A scooter's shock has a coil spring round its damper, and this piece holds one end of the spring and sets its preload. The datum is the face that the spring rests on.
- Damper body: M28 x 1.5 outside thread. To change the spring, this piece must also pass over a 25 mm step behind the thread.
- Spring: 31 mm inside, 49 mm outside, ends ground flat, 373 N/mm. It must stay centred.
- Load: 370 N at rest, 6,000 N at full stroke.
- The owner turns it with a simple hand tool, in steps of 0.2 mm of preload or finer. It must hold its setting under vibration.
- Room: 55 mm across; 8 mm behind the datum and 5 mm in front, inside the spring.
- Rain and road salt.
- Output: 20,000 a year.

Holding the setting needs no extra lock. On M28 a 1.5 mm pitch climbs at only one degree, so friction under the spring's load keeps the collar still.

The flange is 49 mm across, to back nearly the whole width of the wire, and 5 mm thick. In front of it a spigot, 30.2 mm across and 3 mm long, centres the spring with 0.4 mm of play all round. The thread runs through both, which gives it 8 mm of length for the 6,000 N. Its inside, about 26.4 mm, clears the 25 mm step.

Sixteen notches round the rim take a hook spanner. One notch is 1.5 / 16 = 0.09 mm of preload. Each is a straight-sided slot, 5 mm wide and 2 mm deep, which a 5 mm end mill pointed at the axis cuts in one pass. A plain arc of 6 mm radius, 1.6 mm deep, would also take one pass of a round cutter, but it wouldn't hold the hook safely: even at the rim its sides lean 43 degrees from radial, so a pulled hook tends to ride out.

The collar is turned and threaded from 7075-T6 tube, which wastes less than bar, then milled and anodised black.

The model, in CadQuery:

```python
"""Collar."""

import cadquery as cq

EDGE = 0.3  # broken edges
WIRE = 9
SPRING_D = 49
SEAT_D = 49
COLLAR_T = 5
SPIGOT_D, SPIGOT_L = SPRING_D - 2 * WIRE - 0.8, 3
NOTCHES, NOTCH_W, NOTCH_DEPTH = 16, 5, 2  # straight-sided, to hold a hook spanner
THREAD_D = 28


def land(d, z0, z1, first=0, last=0):
    """A stretch of outline at one diameter, with a chamfer at either end (negative in a bore)."""
    start = [(d - 2 * first, z0), (d, z0 + abs(first))] if first else [(d, z0)]
    return start + ([(d, z1 - abs(last)), (d - 2 * last, z1)] if last else [(d, z1)])


def section(outside, inside=None):
    """The half section between two outlines, or between one and the axis."""
    inside = inside or [(0, outside[0][1]), (0, outside[-1][1])]
    return cq.Workplane("XZ").polyline([(d / 2, z) for d, z in outside + inside[::-1]]).close()


COLLAR_OUTSIDE = land(SPIGOT_D, -SPIGOT_L, 0, EDGE) + land(SEAT_D, 0, COLLAR_T, 0.5, EDGE)
COLLAR_INSIDE = land(THREAD_D, -SPIGOT_L, COLLAR_T)

collar = section(COLLAR_OUTSIDE, COLLAR_INSIDE).revolve(360, (0, 0, 0), (0, 1, 0))

notch = (
    cq.Workplane("XY", origin=(0, 0, -SPIGOT_L))
    .center(SEAT_D / 2, 0)
    .rect(2 * NOTCH_DEPTH, NOTCH_W)
    .extrude(SPIGOT_L + COLLAR_T + 1)
)
for i in range(NOTCHES):
    collar = collar.cut(notch.rotate((0, 0, 0), (0, 0, 1), i * 360 / NOTCHES))

result = collar
```
